A spraying drone hangs a spinning-disc sprayer under each rear rotor, and this piece is the arm between the two; with two on each aircraft, 20,000 are made a year. Heights count from the top of the disc along the axis: the sprayer's round collar is about 45 mm across and ends at 38, with an M3 screw in each side at 32; its motor, 35 mm across, stands from 38 to 78 and has a 5.7 mm lead that leaves upward; and a split shell grips the top in a socket that tapers from 31.1 mm at 123 to 30 mm at 165, with an M4 cross bolt at 140. The sprayer weighs about 0.3 kg and twists with up to 0.4 N m, in downwash and pesticide mist.

The loads are small, but the motor and its lead need a dry way through, so a hollow taper does the job. It is injection moulded in PA6-GF30.

The wide skirt starts at height 27 and laps 11 mm over the collar, with about 0.15 mm of room a side. It stays wide to 58, then narrows, and still clears the motor's top edge by 0.4 mm. From 120 up it runs at the socket's own slope to 30 mm at the top, so the shell grips it over its length. The bore there is 25 mm, ample for the lead.

The wall is an even 2.45 mm, measured across the axis. The inside never widens upward, so one long core draws out through the skirt. The cross holes, 4.5 mm for the bolt and 3.2 mm for the collar's screws, are drilled afterwards, which keeps slides out of the mould.

The model, in build123d:

```python
"""Stalk."""

import functools
import math
from collections import namedtuple
from build123d import *

DRAFT = 1
PITCH = {3: 0.5, 4: 0.7, 5: 0.8, 6: 1, 8: 1.25, 12: 1}
CLEAR = {3: 3.4, 4: 4.5, 5: 5.5, 6: 6.6, 8: 8.4}
Y = Vector(0, 1, 0)
sin, cos, tan = (lambda a, f=f: f(math.radians(a)) for f in (math.sin, math.cos, math.tan))
Bore = namedtuple("Bore", "at along d depth tap ream sink", defaults=(0, False, 0))  # tap: depth of thread, and d its size; sink: depth of a countersink
SKIRT_SCREW = 32
STALK_PROFILE = [(25.2, 27), (24.6, 58), (17, 94), (15.6, 120), (15, 165)]
HEAD_BOLT = 140


def outline(points, r=0):
    points = list(points)
    if sum(a[0] * b[1] - a[1] * b[0] for a, b in zip(points, points[1:] + points[:1])) < 0:
        points.reverse()
    with BuildSketch(mode=Mode.PRIVATE) as s:
        Polygon(*points, align=None)
        if r:
            fillet(s.vertices(), r)
    return s.sketch


def turned(profile, plane=Plane.XY, mode=Mode.ADD, arc=360):
    """Revolves points (radius, height) about the plane's normal."""
    return add(plane * Solid.revolve(Plane.XZ * outline(profile).face(), arc, Axis.Z), mode=mode)


def drill(bores):
    """Drilled holes with their points; threads stand at the major diameter."""
    tools = []
    for b in bores:
        r = (b.d - PITCH[b.d]) / 2 if b.tap else b.d / 2
        mouth = [(b.d / 2, -1), (b.d / 2, b.tap), (r, b.tap)] if b.tap else [(r + b.sink + 1, -1), (r, b.sink)] if b.sink else [(r, -1)]
        tools.append(turned([(0, -1), *mouth, (r, b.depth), (0, b.depth + 0.6 * r)], Plane(b.at, z_dir=b.along), Mode.PRIVATE))
    add(tools, mode=Mode.SUBTRACT)


def side_screw(x, half_width, z, lean, side):
    """Where a screw enters a drafted side wall, and its way in; lean is the wall's slope toward x and z."""
    return Vector(x, side * half_width, z), Vector(-tan(lean[0]), -side, -tan(lean[1])).normalized()


SKIRT_SCREWS = [side_screw(0, 25.1, SKIRT_SCREW, (0, DRAFT), s) for s in (1, -1)]
STALK_BORES = [Bore((0, 15.4, HEAD_BOLT), -Y, CLEAR[4], 32), *(Bore(at, along, 3.2, 3.5) for at, along in SKIRT_SCREWS)]


@functools.cache
def stalk_moulding():
    with BuildPart() as p:
        turned([*STALK_PROFILE, *((r - 2.45, h) for r, h in reversed(STALK_PROFILE))])
    return p.part


blank = stalk_moulding()
bores = STALK_BORES

with BuildPart() as p:
    add(blank)
    drill(bores)

result = p.part
```
